Please design the overhead arm of a test station. It sticks out level from the side of a 45 mm square beam; measure everything from that face. An angle bracket on each side of the arm, 90 mm long with M8 screws, holds it there.

A lifting eye for 200 N hangs under it at 561 mm. The eye's plate is 110 mm long and 45 mm wide. At 674 mm a 45 mm square upright hangs down with a camera bar, 80 N in all, held by an angle bracket on each side that is 45 mm long. On top, a 45 mm wide roof tie crosses at 697 mm. Across the arm, the eye and the upright may sit anywhere within 120 mm.

Fitters will shift all three along the arm on site, by hand. Treat it as a free cantilever, since the roof tie goes on last. The eye may sink by 2 mm. Two a year, indoors.

Parts that are shifted by hand want slots, so this is slotted aluminium profile, 6063-T6, cut with a saw and nothing more.

The width comes from the fittings. The eye's plate ends at 616 mm, and the upright's nearer bracket starts at 607 mm. In one row they would overlap by 9 mm. A profile 90 mm wide and 45 mm high has two rows of slots underneath, so they pass side by side.

The length is 742.5 mm, because the upright's far bracket ends at about 742 mm.

Lying flat, the section has a second moment of about 35 cm⁴. The eye's load bends it by 200 × 561³ / (3 × 70,000 × 350,000) = 0.5 mm, and the upright adds about 0.25 mm. At the root, 112 + 54 = 166 N m gives 11 N/mm². It needn't stand on edge.

The part in CadQuery (millimetres):

```python
"""Arm beam, drawn standing on its free end.

z = 0 is the free end, and z = 742.5 is the face that the brief measures from. x runs across the arm, and y is up when it is fitted.
"""

import cadquery as cq

BOTH = (-1, 1)
PROFILE, SLOT, SLOT_LIP, SLOT_DEPTH = 45, 10, 6, 12.5
FRAME_X = 745
ARM_FROM = -20
HALF = PROFILE / 2
LENGTH = FRAME_X - HALF - ARM_FROM
SLOT_OUTLINE = [(SLOT / 2, 0), (SLOT / 2, SLOT_LIP), (SLOT, SLOT_LIP), (SLOT, SLOT_LIP + 2.5), (6, SLOT_DEPTH)]  # half width, depth

cells = 2
centres = [(k - (cells - 1) / 2) * PROFILE for k in range(cells)]
mouths = [((x, s * HALF, 0), 90 + 90 * s) for x in centres for s in BOTH] + [((s * cells * HALF, 0, 0), 90 * s) for s in BOTH]

slot = (
    cq.Workplane("XY")
    .polyline([*[(-x, y) for x, y in SLOT_OUTLINE[::-1]], *SLOT_OUTLINE])
    .close()
    .extrude(LENGTH)
)
bores = cq.Workplane("XY").pushPoints([(x, 0) for x in centres]).circle(SLOT / 2).extrude(LENGTH)
corners = (
    cq.Workplane("XY")
    .rarray(cells * PROFILE - 12.5, PROFILE - 12.5, 2, 2)
    .rect(7, 7)
    .extrude(LENGTH)
    .edges("|Z")
    .fillet(1.5)
)
middle = cq.Workplane("XY").rect(19, PROFILE - 6).extrude(LENGTH).edges("|Z").fillet(2)

beam = cq.Workplane("XY").rect(cells * PROFILE, PROFILE).extrude(LENGTH).edges("|Z").fillet(3)
for position, angle in mouths:
    beam = beam.cut(slot.rotate((0, 0, 0), (0, 0, 1), angle).translate(position))

result = beam.cut(bores).cut(corners).cut(middle)
```
